In a drone's hull, six arm clamps stand in a ring on a floor plate. This part ties their tops together.

- Datum: hull centre. The arms lie at 30° and every 60° on.
- Each clamp has a flat top with four M4 threads, 96 and 128 mm out along the arm and 11 mm either side.
- The clamps' own screws lie lower down, at the same distances out and 21.5 mm either side. A 3 mm hexagon key must reach them with this part in place.
- Six pillars with M4 threads end at the same height, at radius 90 mm, every 60° from 0°.
- A round circuit board of 160 mm diameter, below, must lift out through the middle.
- The hull's inside radius here is 165 mm.
- At full thrust every clamp top pushes inward with 640 N.
- Damp air with traces of spray.
- Yearly need: 800.

Six equal inward pushes, 60° apart, are best carried by a closed ring. Its hoop force equals one push, 640 N. Across a row of two screw holes the ring still has 51 mm of width, so 640 / (51 × 2.5) gives 5 MPa, and the ring's own bending adds about as much again. Strength therefore doesn't set the 2.5 mm thickness.

The opening is 164 mm across, so the 160 mm board passes with 2 mm all round. That leaves 5.7 mm of metal inside the pillars' holes. The outer radius of 142 mm keeps nearly 10 mm outside the furthest key hole and stays well clear of the hull.

Screws pass 4.5 mm holes. Twenty-four further holes of 5 mm let the key down to the clamp screws, so they can be checked without lifting the plate. All of this is a flat outline, laser cut from 6061-T6 sheet and anodised against the spray.

CAD program (OpenSCAD, mm):

```openscad
// Upper plate. A key reaches each root clamp's screws through it, so that they can be checked in service.

$fn = 96;
RIM_FN = 360;  // facets of the large circles

CLEAR_4 = 4.5;  // M4 clearance hole, ISO 273
ARM_ANGLES = [150, 90, 30, -30, -90, -150];  // rotors 1 to 6; the odd ones turn anticlockwise
GAP_ANGLES = [for (angle = ARM_ANGLES) angle + 30];
UPPER_PLATE_T = 2.5;
UPPER_PLATE_R = 142;
UPPER_OPEN_R = 82;  // the board lifts out through the opening
KEY_HOLE_D = 5;
SPACER_R = 90;
EAR_Y = 21.5;
ROOT_X = 112;
ROOT_SCREW_X = 16;
CAP_SCREW_Y = 11;

// Four round holes, at the corners of a rectangle about the origin.
module corner_holes(x, y, d) {
    for (sx = [-1, 1], sy = [-1, 1])
        translate([sx * x, sy * y])
            circle(d = d);
}

module root_holes() {
    corner_holes(ROOT_SCREW_X, CAP_SCREW_Y, CLEAR_4);
    corner_holes(ROOT_SCREW_X, EAR_Y, KEY_HOLE_D);
}

linear_extrude(height = UPPER_PLATE_T)
    difference() {
        circle(r = UPPER_PLATE_R, $fn = RIM_FN);
        circle(r = UPPER_OPEN_R, $fn = RIM_FN);

        for (angle = ARM_ANGLES)
            rotate(angle)
                translate([ROOT_X, 0])
                    root_holes();

        for (angle = GAP_ANGLES)
            rotate(angle)
                translate([SPACER_R, 0])
                    circle(d = CLEAR_4);
    }
```
